A robot's cables cross its elbow through a hollow steel journal, and I want them protected there. The bundle is about 14 mm thick, is greased, and flexes and twists as the elbow turns through 276°.

Take the journal's inner end as zero. Its bore is 48 mm, chamfered 0.3 mm at both ends, and runs to the outer end at 29 mm. On that outer face stand six M4 cap screw heads, 7 mm across and 4 mm high, on a 61 mm circle. Behind the inner end the room is 52 mm across and 10 mm deep.

The piece goes in last, by hand from the outside, after the screws are tight. 1,500 a year.

Only the outside can be reached, so the guide should snap in. I turn it from acetal tube, which is slippery against the wires and springy enough for a snap.

The body is 47.9 mm outside with a 44 mm bore, a wall of just under 2 mm. At its inner end a bead of 48.7 mm springs out behind the journal. Pushing it through squeezes it by 0.7 on 48 mm. Slots let it give by bending, which strains the acetal by some 0.6%, and it stands that again and again. The bead's leading edge is chamfered to 47.7 mm so that it finds the bore, and it sits 0.2 mm behind the journal's end.

Outside, a rim of 53 mm rests on the face. It clears the screw heads by 0.5 mm and stands 5 mm high, 1 mm above them, so the bundle lies on plastic. The bore flares at both ends.

Eight even slots, 0.6 mm wide and 20 mm long, part the inner end into fingers. A closed ring couldn't go in by hand: squeezing it by 0.35 mm all round takes over 1 kN, and driving it in up its 45° chamfer, with friction at 0.2, takes a push of some 1.5 to 2 kN. A finger bends in under some 8 N, so up the same chamfer all eight need a push of about 100 N. Each slot closes by less than 0.3 mm as they do. The slots are too narrow for even a 1 mm wire to sink into, and a brush rounds their edges. It takes at least as hard a pull to bring the fingers out again over the journal's chamfer, which is enough for a liner that only guides cables.

The model, in build123d:

```python
"""A3 cable guide. Z points outward; the journal's inner end, the brief's zero, lies at z = 63, and its outer face at z = 92."""

from collections import namedtuple
from build123d import *

LEAD_IN = 0.5
HUB_FACE = 66
Cover = namedtuple("Cover", "radius length tail corner height fall flank wall screw inset stations tail_screw", defaults=[False])
ARM_COVER = Cover(67, 208, 46, 22, 23, 1, 25, 3, 4, 8, (-72, -144))
BARB = 0.35
GUIDE_SLOTS = (8, 0.6, 20)  # number, width and length; they part the snap bead into fingers, and a brush rounds their edges
Ring = namedtuple("Ring", "pcd count screw start", defaults=[0])
Motor = namedtuple("Motor", "frame corner pilot flange ring shaft reach stator brake resolver")
MOTOR_60 = Motor(60, 80, 50, 7, Ring(70, 4, 4, 45), 11, 24, 54, 22, 38)
CupGear = namedtuple("CupGear", "flange flange_t body length pilot ring output output_ring ratio")
A3_GEAR = CupGear(107, 10, 86, 32, 78, Ring(96, 10, 5), 58, Ring(42, 8, 8), 100)
A3_BEARING = (70, 90, 10)
Pivot = namedtuple("Pivot", "gear motor out bore disc disc_ring hat bearing seal journal_bore journal_pilot journal_ring retainer_ring tongue ears cover oil_plugs")
ELBOW = Pivot(A3_GEAR, MOTOR_60, 110, 110, 127, Ring(118, 12, 4, 15), 102, A3_BEARING, (70, 85, 8), 48, 52, Ring(61, 6, 4, 30), Ring(98, 4, 3, 45), 100,
              ((-132, 17), (-132, -17)), ARM_COVER, ())
BEARING_TOP = 90
JOURNAL_LIP = 2


def spun(points):
    """A body of revolution about Z from (radius, z) points."""
    with BuildPart() as body:
        with BuildSketch(Plane.XZ):
            Polygon(*points, align=None)
        revolve(axis=Axis.Z)
    return body.part


Turned = namedtuple("Turned", "outside inside grooves", defaults=[(), ()])


def stepped(start, *steps, bore=False, lead=LEAD_IN):
    """A profile of (diameter, up to z) steps, with a lead-in on every edge that stands out; a slight rise is a ramp."""
    way, points = -1 if bore else 1, []
    for k, (d, end) in enumerate(steps):
        r = d / 2
        rise = way * (d - steps[k - 1][0])
        first = k == 0 or rise > 4 * lead
        last = k == len(steps) - 1 or way * (d - steps[k + 1][0]) > 4 * lead
        points += [(r - way * lead, start), (r, start + lead)] if first else [(r, start + lead if rise > 0 else start)]
        points += [(r, end - lead), (r - way * lead, end)] if last else [(r, end)]
        start = end
    return points


def guide_profile(pivot):
    """A plastic liner that snaps in behind the journal; its rim keeps the harness off the screw heads."""
    start, seat, r = HUB_FACE - 5.5, BEARING_TOP + JOURNAL_LIP, pivot.journal_bore / 2 - 2
    return Turned(stepped(start, (pivot.journal_bore + 2 * BARB, seat), (pivot.journal_bore + 5, seat + 5)),
                  [(r + 0.8, start), (r, start + 2), (r, seat + 1), (r + 0.8, seat + 3.5), (r + 2.5, seat + 5)], [(pivot.journal_bore - 0.1, start + 2.3, seat)])


shape = guide_profile(ELBOW)

inside = shape.inside or [(0, shape.outside[0][1]), (0, shape.outside[-1][1])]
with BuildPart() as body:
    add(spun([*shape.outside, *reversed(inside)]))
    for d, low, high in shape.grooves:
        add(spun([(d / 2, low), (d, low), (d, high), (d / 2, high)]), mode=Mode.SUBTRACT)
    count, width, length = GUIDE_SLOTS
    with BuildSketch(Plane.XY.offset(shape.outside[0][1] + length)), PolarLocations(ELBOW.journal_bore / 2 - 1, count):
        Rectangle(6, width)
    extrude(amount=-length - 1, mode=Mode.SUBTRACT)

result = body.part
```
